This is the bed of an upright ball-screw axis with 100 mm of travel that lifts an 11 kg head; 60 are needed a year, and two longer axes use the same rails and screw diameter. From the motor's flange and the centre line, the bed fills the space from 12 to 343 mm between two end plates, each held by M4 screws at ±15 and ±44 mm and dowels at ±34 mm, all 5.5 mm up from the plate behind, and carries two 15 mm rails at ±34 mm, 246 mm long from 82 mm on, with M3 screws every 40 mm from 105 mm on. A bearing block at 69 mm (M6 at ±34 mm, 5 mm dowels at ±21 mm) brings in up to 4.3 kN, as do stops 38 mm up on the far end plate, which has four more M4 screws at ±56 mm, 8 and 35 mm up; the plate behind has M5 threads at 100, 200 and 300 mm, ±15 mm, and dowels at 130 and 270 mm; three sensors sit on one side at 93, 116 and 207 mm, 20 mm up, each on two M3 screws 14 mm apart.

Since three axes can share one section, an extrusion pays even at this volume. It is a channel 120 mm wide with an 11 mm floor and 8 mm walls 45 mm high. The walls stiffen it and take the sensors' screws. Two shallow grooves run along each wall.

An extruded face is not straight enough for rails. Both seats are milled 1 mm into the floor in one set-up, so they are parallel and level with each other, and the rail holes and far dowel slot are cut in the same clamping. An underside left as extruded can be some tenths of a millimetre out of flat, and the mounting screws would bend the bed, and the milled seats with it, against the plate behind. The section is therefore extruded with 1 mm more under the floor, which is milled off flat, down to the 11 mm, before the seats are cut. The two longer beds share the section and need the same cut.

The bearing block's dowels take the screw's thrust. At 4.3 kN each presses on the floor with 2,150 / (5 x 8) = 54 MPa, which 6063-T6 bears. The mounting screws are sunk in the floor, below the carriage. Of the two dowels to the plate behind, one fits a hole and the other a slot. The far end has four more M4 threads in the walls, for a pull high above the floor.

The part in build123d (millimetres):

```python
"""Z module base, drawn lying on the plate behind it.

x runs along the screw from the motor's flange (downward in the machine), y from the centre line and z from that plate.
"""

import math
from build123d import *

PITCH = {3: 0.5, 4: 0.7, 5: 0.8, 6: 1, 8: 1.25, 16: 2}
TAP_DRILL = {3: 2.5, 4: 3.3, 5: 4.2, 6: 5, 8: 6.8, 16: 14}
TAP_DEPTH = {3: 8, 4: 10, 5: 12, 6: 14, 8: 19}
CLEAR = {3: 3.4, 4: 4.5, 5: 5.5, 6: 6.6, 8: 9}
COUNTERBORE = {3: 6.1, 4: 7.6, 5: 9.5, 6: 11, 8: 14.5}
DOWEL, DOWEL_LENGTH = 5, 16  # ISO 2338
LEAD_IN = 0.5
DOWEL_SEAT, DOWEL_SLOT_W, DOWEL_SLOT_RUN = DOWEL_LENGTH / 2 + 0.5, DOWEL + 0.03, 2  # one dowel of each pair stands in a slot
MODULE_W = 120
MODULE_FLOOR = 11
MODULE_STOCK = 1  # extruded under the floor, and milled off flat
MODULE_WALL = 8
MODULE_WALL_H = 45
MODULE_GROOVES = (26, 42)
PLATE_T = 12
BASE_END_SCREWS = (-44, -15, 15, 44)
MOUNT_Y = 15
PLATE_DOWELS, THRUST_DOWELS, SEAT_DOWEL_IN = (-34, 34), (-21, 21), 30  # they hold servo and both bearings on one line
RAIL_Y = 34
RAIL_Z = 10
RAIL_W = 15
RAIL_PITCH = 40
RAIL_START = 82
THRUST_AT = 59
THRUST_T = 20
TRAVEL_FROM, TRAVEL_TAIL = 91, 36  # leaves 7 mm from each limit to its buffers: 8 ms of delay and 1 g from 300 mm/s
SHORT_CARRIAGE, LONG_CARRIAGE = 86, 128
END_CAP_SCREWS = ((-56, 8), (56, 8), (-56, 35), (56, 35))  # into the walls; the upper pair takes the far buffers' push
FLAG_AT = 9
SENSOR_Z, SENSOR_HOLES, HOME_GAP, FLAG_BLADE, OVERTRAVEL = 20, 14, 23, 12, 1  # the blade keeps a limit dark into the buffers
AXES = {  # stroke, screw lead, carriage, distance from the motor end of travel as drawn, mounting screws along it
    "X": dict(stroke=500, lead=10, carriage=SHORT_CARRIAGE, drawn=263, mounts=(110, 280, 450, 610), brake=False),
    "Y": dict(stroke=300, lead=10, carriage=LONG_CARRIAGE, drawn=150, mounts=(110, 280, 480), brake=False),
    "Z": dict(stroke=100, lead=5, carriage=LONG_CARRIAGE, drawn=99, mounts=(100, 200, 300), brake=True),
}
HIGH = (Align.CENTER, Align.CENTER, Align.MAX)
ORIGIN = [(0, 0)]
SIDES = {  # outward normal and local x of each side; on upright sides local y points up
    "+X": ((1, 0, 0), (0, 1, 0)), "-X": ((-1, 0, 0), (0, -1, 0)), "+Y": ((0, 1, 0), (-1, 0, 0)),
    "-Y": ((0, -1, 0), (1, 0, 0)), "+Z": ((0, 0, 1), (1, 0, 0)), "-Z": ((0, 0, -1), (1, 0, 0)),
}


def on(side, level, points=ORIGIN):
    """Places on a face that looks toward side; points give the two other coordinates, in the order x, y, z."""
    k, (normal, across) = "XYZ".index(side[1]), SIDES[side]
    return [Location(Plane((*p[:k], level, *p[k:]), across, normal)) for p in points]


def pair(pitch, about=0):
    return about - pitch / 2, about + pitch / 2


def grid(us, vs):
    return [(u, v) for u in us for v in vs]


def shifted(points, du, dv=0):
    return [(u + du, v + dv) for u, v in points]


def symmetric(half):
    """An outline from its right half."""
    return [*half, *[(-u, v) for u, v in reversed(half) if u]]


def outline(points, mode=Mode.ADD):
    turning = sum(a[0] * b[1] - a[1] * b[0] for a, b in zip(points, [*points[1:], points[0]]))
    return Polygon(*(points if turning > 0 else points[::-1]), align=None, mode=mode)


def block(xs, ys, zs, mode=Mode.ADD):
    with Locations((sum(xs) / 2, sum(ys) / 2, sum(zs) / 2)):
        Box(*(abs(b - a) for a, b in (xs, ys, zs)), mode=mode)


def drill(places, diameter, depth, point=False):
    with Locations(*places):
        Cylinder(diameter / 2, depth, align=HIGH, mode=Mode.SUBTRACT)
    if point:
        with Locations(*[place * Pos(0, 0, -depth) for place in places]):
            Cone(0, diameter / 2, diameter / 2 / math.tan(math.radians(70)), align=HIGH, mode=Mode.SUBTRACT)


def tap(places, size, depth=None):
    """A blind tapped hole, drilled three pitches deeper than its thread."""
    depth = depth or TAP_DEPTH[size]
    drill(places, TAP_DRILL[size], depth + 3 * PITCH[size], point=True)
    drill(places, size, depth)


def counterbore(places, size, through, sink=None):
    drill(places, CLEAR[size], through)
    drill(places, COUNTERBORE[size], sink or size + 0.5)


def seat(places, diameter, depth):
    """A fitting bore with its lead-in."""
    drill(places, diameter, depth)
    with Locations(*places):
        Cone(diameter / 2, diameter / 2 + LEAD_IN, LEAD_IN, align=HIGH, mode=Mode.SUBTRACT)


def dowel_hole(places):
    drill(places, DOWEL - 0.2, DOWEL_LENGTH / 2 + 2, point=True)
    seat(places, DOWEL, DOWEL_SEAT)


def dowel_pair(places, through=None, slot_depth=DOWEL_SEAT):
    """A reamed hole that locates the piece, and a slot that points at it and only keeps the piece square."""
    (hole, slot), half = places, DOWEL_SLOT_W / 2
    if through:
        seat([hole], DOWEL, through)
    else:
        dowel_hole([hole])
    mouth = Plane(slot.position, slot.position - hole.position, slot.z_axis.direction)
    seat([mouth.location * Pos(x, 0, 0) for x in pair(DOWEL_SLOT_RUN)], DOWEL_SLOT_W, slot_depth)
    with BuildSketch(Plane(mouth.origin, mouth.y_dir, mouth.x_dir)) as section:
        outline(symmetric([(half, -slot_depth), (half, -LEAD_IN), (half + LEAD_IN, 0)]))
    extrude(section.sketch, amount=DOWEL_SLOT_RUN / 2, both=True, mode=Mode.SUBTRACT)


def module_length(axis):
    return TRAVEL_FROM + AXES[axis]["stroke"] + AXES[axis]["carriage"] + TRAVEL_TAIL


def rail_length(axis):
    return AXES[axis]["stroke"] + AXES[axis]["carriage"] + 2 * (TRAVEL_FROM - RAIL_START)


def rail_holes(axis):
    count = rail_length(axis) // RAIL_PITCH
    return [rail_length(axis) / 2 + RAIL_PITCH * (k - (count - 1) / 2) for k in range(count)]


def seat_dowels(axis):
    """The near dowel locates a module on its seat; the far one stands in a slot and only squares it."""
    return AXES[axis]["mounts"][0] + SEAT_DOWEL_IN, AXES[axis]["mounts"][-1] - SEAT_DOWEL_IN


def sensor_places(axis):
    """Limit, home and limit. The flag's blade reaches a limit's beam only past the end of the stroke."""
    start, beyond = TRAVEL_FROM + FLAG_AT, FLAG_BLADE / 2 + OVERTRAVEL
    return start - beyond, start - beyond + HOME_GAP, start + AXES[axis]["stroke"] + beyond


def module_section():
    """The extruded channel, with two lead grooves in each wall and stock under its floor."""
    side, inside = MODULE_W / 2, MODULE_W / 2 - MODULE_WALL
    grooves = [p for z in MODULE_GROOVES for p in ((side, z - 1.5), (side - 1.5, z - 1), (side - 1.5, z + 1), (side, z + 1.5))]
    return symmetric([(side, -MODULE_STOCK), *grooves, (side, MODULE_WALL_H), (inside, MODULE_WALL_H),
                      (inside, MODULE_FLOOR + 2), (inside - 2, MODULE_FLOOR)])


axis = "Z"

end = module_length(axis) - PLATE_T
sensors = [(u, SENSOR_Z) for at in sensor_places(axis) for u in pair(SENSOR_HOLES, at)]
with BuildPart() as base:
    with BuildSketch(Plane.YZ.offset(PLATE_T)):
        outline(module_section())
    extrude(amount=end - PLATE_T)
    block((PLATE_T, end), pair(MODULE_W), (-MODULE_STOCK, 0), Mode.SUBTRACT)  # the underside, milled before the seats
    for y in pair(2 * RAIL_Y):  # the rails' seats
        block((PLATE_T, end), pair(RAIL_W + 0.1, y), (RAIL_Z, MODULE_FLOOR), Mode.SUBTRACT)
    drill(on("+Z", RAIL_Z, shifted(grid(rail_holes(axis), pair(2 * RAIL_Y)), RAIL_START)), 3, RAIL_Z)
    drill(on("+Z", RAIL_Z, grid([THRUST_AT + THRUST_T / 2], pair(2 * RAIL_Y))), 6, RAIL_Z)
    counterbore(on("+Z", MODULE_FLOOR, grid(AXES[axis]["mounts"], pair(2 * MOUNT_Y))), 5, MODULE_FLOOR)
    seat(on("+Z", MODULE_FLOOR, grid([THRUST_AT + THRUST_T / 2], THRUST_DOWELS)), DOWEL, MODULE_FLOOR)
    dowel_pair(on("+Z", MODULE_FLOOR, grid(seat_dowels(axis), [0])), MODULE_FLOOR, MODULE_FLOOR)
    drill(on("-Y", -MODULE_W / 2, sensors), 3, MODULE_WALL)
    for side, level in (("-X", PLATE_T), ("+X", end)):
        tap(on(side, level, grid(BASE_END_SCREWS, [MODULE_FLOOR / 2])), 4)
        dowels = on(side, level, grid(PLATE_DOWELS, [MODULE_FLOOR / 2]))
        drill(dowels, DOWEL, DOWEL_LENGTH / 2 + 2, point=True)
        seat(dowels, DOWEL, LEAD_IN)
    tap(on("+X", end, END_CAP_SCREWS), 4, 13)

result = base.part
```
